When the hood of a wire saw comes down, its flat roof stops 38 mm above the top of a cast-iron wall, and this part must keep coolant from splashing back over that wall into the dry side. Take the middle of the wall's top front edge as datum: the wall reaches 490 mm to each side, the hood's moving corner posts have their inner faces at 622 mm, upright splash sheets stand along the front line from 458 to 624 mm and reach 35 mm high, and two M24 lifting-eye holes 60 mm behind the edge must stay usable. The hood closes with about 130 N, the splash is 5% emulsion with magnet swarf, and 40 are needed a year.

The roof comes straight down, so a rubber bar glued to the wall can meet it with a soft lip. I cut it from extruded NBR, which tolerates the emulsion. The section needs its own die, and 40 seals take 50 m of it a year.

It is 1,240 mm long and leaves 2 mm to each moving post. The last 130 mm at each end stand beyond the wall. The solid part, 30 mm high, carries itself there: at a modulus of 5 MPa it sags 2 to 3 mm under its own weight and the roof's push on the lip. The splash sheets in front end 3 mm below the roof, so they leave that slot open.

The 20 mm width gives a stable foot and stays clear of the lifting-eye holes. The 90 mm ring of an M24 eye bolt is widest 45 mm up, where it passes behind the lip. Lower down it pushes the solid part aside by up to 3 mm as it is turned in, which the rubber allows.

A plain bar as high as the gap can't do this job reliably. Casting, sheet metal and rubber easily differ by 1 mm, and 130 N squeezes such a bar by only 0.05 mm, so either a slot lets splash through or the hood stays open.

So the solid part stops 8 mm below the roof, and a lip 1.5 mm thick leans forward at 45° from its rear top edge and rises to 43 mm. The roof bends the lip down 5 mm, which takes about 10 N over the whole length. Where the ends sag, at least 2 mm of that bend is left, so an error of 1 mm opens no slot. The price is a splash stop with very little sealing pressure.

CAD program (build123d, mm):

```python
"""Roof seal. On top of the wall; the hood's roof comes down on its lip.

The middle of the wall's top front edge lies at (0, 1270, 2200); y runs to the rear and z up.
"""

from build123d import *

SHEET = 2
WALL_FRONT = 1270
WALL_TOP = 2200
HOOD_X = 630
HOOD_TOP = 2240
LIP_ROOM, LIP_BEND, LIP_T = 8, 5, 1.5  # from the solid part up to the closed roof, and how far that bends the lip down
ADD = Mode.ADD


def about(middle, half):
    return middle - half, middle + half


def block(xs, ys, zs, mode=ADD):
    with Locations([tuple(sum(span) / 2 for span in (xs, ys, zs))]):
        Box(*(abs(b - a) for a, b in (xs, ys, zs)), mode=mode)


back, root = WALL_FRONT + 20, HOOD_TOP - SHEET - LIP_ROOM
rise, skew = LIP_ROOM + LIP_BEND, LIP_T / 2 ** 0.5

with BuildPart() as seal:
    block(about(0, HOOD_X - 10), (WALL_FRONT, back), (WALL_TOP, root))
    with BuildSketch(Plane.YZ):  # the lip leans forward at 45 degrees; it is drawn free, as extruded
        Polygon((back, root), (back - rise, root + rise), (back - rise - skew, root + rise - skew), (back - skew, root - skew), align=None)
    extrude(amount=HOOD_X - 10, both=True)

result = seal.part
```
